A survey drone's body is two flat decks with electronics between them. This piece closes one end, front or rear, against drizzle and dust.

- The decks are 1.5 mm thick, and their facing sides are 68 mm apart.
- Datum: the midpoint between two 3.4 mm holes in the lower deck, 172 mm apart.
- Directly above them, the upper deck has two 3.6 mm holes.
- Beyond each hole stands an arm's hinge base, as tall as the space between the decks. Its flat back crosses the line through the holes at 45°, 97.4 mm from the datum.
- The upper deck is lowered on last, with this piece already in place.
- It carries no flight load, and must not hold the decks apart if it comes out slightly tall.
- The rotors shake the body at about 75 Hz.
- Nothing may stand above the upper deck's top face.
- 120 are needed a year.

The piece only keeps weather out, so it can be thin: a 1.1 mm sheet with two round pillars. At 120 a year, sintered PA12 needs no tool and forms sheet and pillars together, lying flat.

The pillars are 6 mm across and stand on the lower deck at 172 mm centres. Each has a 2.3 mm pilot, 9 mm deep, for a thread-forming screw from below, with 1.85 mm of nylon round it.

Only the lower end is fixed. The pillar stops 0.4 mm short of the upper deck, and a 3 mm peg enters the 3.6 mm hole. A slightly tall print therefore doesn't prop the deck, yet the top can't swing in or out by more than 0.3 mm. Within that play the peg can rattle, so a dab of soft silicone goes into each hole once the deck is down, wiped flush. The peg's chamfer helps it find the hole as the deck comes down. If the peg ended flush with the deck's top, a print 0.3 mm too tall would stand 0.3 mm above it, which is not allowed. The peg is therefore 1.5 mm long, and ends 0.4 mm below the top. The sheet clears both decks by 0.4 mm.

A sheet that stopped at the pillars wouldn't close the end: it would leave a slot about 5 mm wide beside each hinge base, which lets in drizzle and dust. The sheet therefore runs on past both pillars to 96 mm from the datum, which narrows each slot to 0.6 mm and still clears the hinge bases.

CAD program (build123d, mm):

```python
"""End wall, drawn lying flat: y is up when fitted. The origin is midway between the pillars, 34 mm above the lower deck's upper face."""

import math
from build123d import *

DECK_T = 1.5
FRAME_H = 68
PILOT = 2.3
WALL_END = 86
WALL_PAST = 10  # the sheet runs on to the hinge bases, and clears them by 0.6
PILLAR_D = 6
PEG_D = 3
WALL_PLAY = 0.4
VENT, BAFFLE_GAP = (3, 42), 3
LEAD_IN = 0.4
THIN_SKIN = 1.1
CUT = Mode.SUBTRACT


def level(z):
    return Plane.XY.offset(z)


def outline(corners, inset=0):
    """A face through corners (x, y) or (x, y, radius), drawn smaller by inset all round."""
    points = [Vector(c[0], c[1]) for c in corners]
    hand = math.copysign(1, sum(a.cross(b).Z for a, b in zip(points, points[1:] + points[:1])))
    runs = []
    for k, corner in enumerate(corners):
        a, b = (points[k] - points[k - 1]).normalized(), (points[(k + 1) % len(points)] - points[k]).normalized()
        turn = math.atan2(a.cross(b).Z, a.dot(b))
        p = points[k] + Vector(-a.Y - b.Y, a.X + b.X) * (hand * inset / (1 + a.dot(b)))
        if len(corner) == 2:
            runs.append([p])
            continue
        r = max(corner[2] - inset * math.copysign(1, turn * hand), 1)
        leg = r * math.tan(abs(turn) / 2)
        runs.append([p - a * leg, p + (b - a).normalized() * (math.hypot(r, leg) - r), p + b * leg])
    edges = []
    for run, following in zip(runs, runs[1:] + runs[:1]):
        edges += [Edge.make_three_point_arc(*run)] if len(run) == 3 else []
        edges.append(Edge.make_line(run[-1], following[0]))
    return Face(Wire(edges))


def bosses(plane, spots, d, amount, both=False, mode=Mode.ADD):
    with BuildSketch(plane) as sketch:
        with Locations(*spots):
            Circle(d / 2)
    extrude(sketch.sketch, amount, both=both, mode=mode)


def holes(plane, spots, d, amount, both=False):
    bosses(plane, spots, d, amount, both, CUT)


def pads(plane, spots, w, h, amount, r=0, both=False, mode=Mode.ADD):
    with BuildSketch(plane) as sketch:
        with Locations(*spots):
            RectangleRounded(w, h, r) if r else Rectangle(w, h)
    extrude(sketch.sketch, amount, both=both, mode=mode)


def turned(corners, plane=Plane.XY, mode=Mode.ADD, inset=0):
    """A profile of (radius, height) revolved about the plane's normal."""
    with BuildSketch(Plane(plane.origin, plane.x_dir, -plane.y_dir)) as sketch:
        add(outline(corners, inset))
    revolve(sketch.sketch, Axis(plane.origin, plane.z_dir), mode=mode)


def wall(half, thickness, vents=(), past=0):
    """A wall between the decks, facing +z; its sheet runs on beyond each pillar by past. Each pillar is screwed to the lower deck and only pegged in the upper one, with play, so that it doesn't prop the deck."""
    pads(Plane.XY, [(0, 0)], 2 * (half + past), FRAME_H - 2 * WALL_PLAY, thickness / 2, both=True)
    top, r, peg = FRAME_H / 2, PILLAR_D / 2, PEG_D / 2
    tip = top + DECK_T - WALL_PLAY  # below the upper deck's top, even if the print is slightly tall
    for x in (half, -half):
        pillar = Plane((x, 0, 0), (0, 0, 1), (0, 1, 0))
        turned([(0, -top), (r - LEAD_IN, -top), (r, LEAD_IN - top), (r, top - WALL_PLAY), (peg, top - WALL_PLAY), (peg, tip - LEAD_IN), (peg - LEAD_IN, tip), (0, tip)], pillar)
        holes(pillar.offset(-top), [(0, 0)], PILOT, 9)
    if vents:  # behind them a baffle, open below, sheds what rain comes in
        pads(Plane.XY, [(x, 0) for x in vents], *VENT, thickness, r=1.4, both=True, mode=CUT)
        back, middle, wide = level(-thickness / 2), sum(vents) / len(vents), vents[-1] - vents[0] + VENT[0] + 1
        pads(back, [(middle, 0)], wide + 2, VENT[1] + 8, -BAFFLE_GAP - 1)
        pads(back, [(middle, -1)], wide, VENT[1] + 8, -BAFFLE_GAP, mode=CUT)


with BuildPart() as end:
    wall(WALL_END, THIN_SKIN, past=WALL_PAST)

result = end.part
```
